Two of these close the ends of a yoke, and one of them also holds the hand screw that shifts a slab sideways. Make both alike: 120 a year.

The screw's axis is the datum, seen end-on. The yoke is two upright plates, each 10 mm thick, whose outer faces stand 66 mm and 170 mm ahead of the axis. Their ends reach from 24 mm below the axis to 41 mm above, and this part joins them there.

The screw turns in a lined bush, 12 mm bore, 14 mm outside and 10 mm long. A needle thrust bearing, 26 mm across, runs against each side of this part around the bush.

With 485 kg held upright, friction in the slides lets the screw push or pull up to 2.5 kN along its axis. Hand speed only; dust and splashes.

The screw hangs out behind the yoke, so its thrust bends the plate at the rear yoke plate. There, 2.5 kN at 66 mm makes 165 Nm. A plate 65 high and 10 thick has 1083 mm³, which gives 152 MPa: comfortable in S355.

Ten millimetres also suits the bush, which then fills the plate flush with both faces and leaves them free for the thrust bearings.

The shape is laser cut in one piece. It is full height across both yoke plates and tapers to a 20 mm radius around the screw. That leaves 13 mm of metal round the 14 mm hole and a flat face wider than the thrust bearing. The seat is reamed after the plate is welded to the yoke. On the end without the screw, the hole stays empty; a second drawing would cost more than the hole.

The part in build123d (millimetres):

```python
"""Yoke end. X points forward and Y up; the origin is midway between the yoke plates, level with the screw's axis and 118 mm ahead of it."""

import math
from build123d import *

YOKE_IN = 42
YOKE_T = 10
YOKE_LOW = 223
YOKE_TOP = 288
YOKE_OUT = YOKE_IN + YOKE_T
GUIDE_Z = 247
SHOE_OUT = 86
CARRIAGE_POST_T = 12
CARRIAGE_OUT = SHOE_OUT + CARRIAGE_POST_T
SHIFT_JOURNAL = 12
SHIFT_NUT = 40
SHIFT_X = -CARRIAGE_OUT - SHIFT_NUT / 2


def polar(r, angle, about=(0, 0)):
    return about[0] + r * math.cos(math.radians(angle)), about[1] + r * math.sin(math.radians(angle))


def bearing_of(a, b):
    return math.degrees(math.atan2(b[1] - a[1], b[0] - a[0]))


def belt(*wheels, datum=(0, 0)):
    """The outline of a belt laid anticlockwise round circles (x, y, r): r left off is a corner, a negative r is hollow."""
    wheels = [(w[0] - datum[0], w[1] - datum[1], w[2] if len(w) > 2 else 0) for w in wheels]
    normals = [bearing_of(a, b) - math.degrees(math.acos((a[2] - b[2]) / math.dist(a[:2], b[:2]))) for a, b in zip(wheels, wheels[1:] + wheels[:1])]
    with BuildSketch() as sketch:
        with BuildLine():
            for k, (wheel, after) in enumerate(zip(wheels, wheels[1:] + wheels[:1])):
                r, came, goes = wheel[2], normals[k - 1], normals[k]
                if r:
                    wrap = (goes - came) % 360 if r > 0 else -((came - goes) % 360)
                    ThreePointArc(*(polar(r, came + wrap * f, wheel) for f in (0, 0.5, 1)))
                Line(polar(r, goes, wheel), polar(after[2], goes, after))
        make_face()
    return sketch.sketch


def holes(d, *points, datum=(0, 0)):
    """Holes right through, along Z."""
    with Locations(*[(p[0] - datum[0], p[1] - datum[1]) for p in points]):
        Hole(d / 2)


def slab_of(shape, t, mode=Mode.ADD):
    """Extrudes a sketch t thick, half to each side."""
    extrude(shape, t / 2, both=True, mode=mode)


with BuildPart() as p:
    slab_of(belt((YOKE_OUT - 5, YOKE_LOW + 5, 5), (YOKE_OUT - 5, YOKE_TOP - 5, 5), (-70, YOKE_TOP - 20, 20), (SHIFT_X, GUIDE_Z, 20), (-YOKE_OUT - 10, YOKE_LOW + 20, 20), datum=(0, GUIDE_Z)), YOKE_T)
    holes(SHIFT_JOURNAL + 2, (SHIFT_X, 0))

result = p.part
```
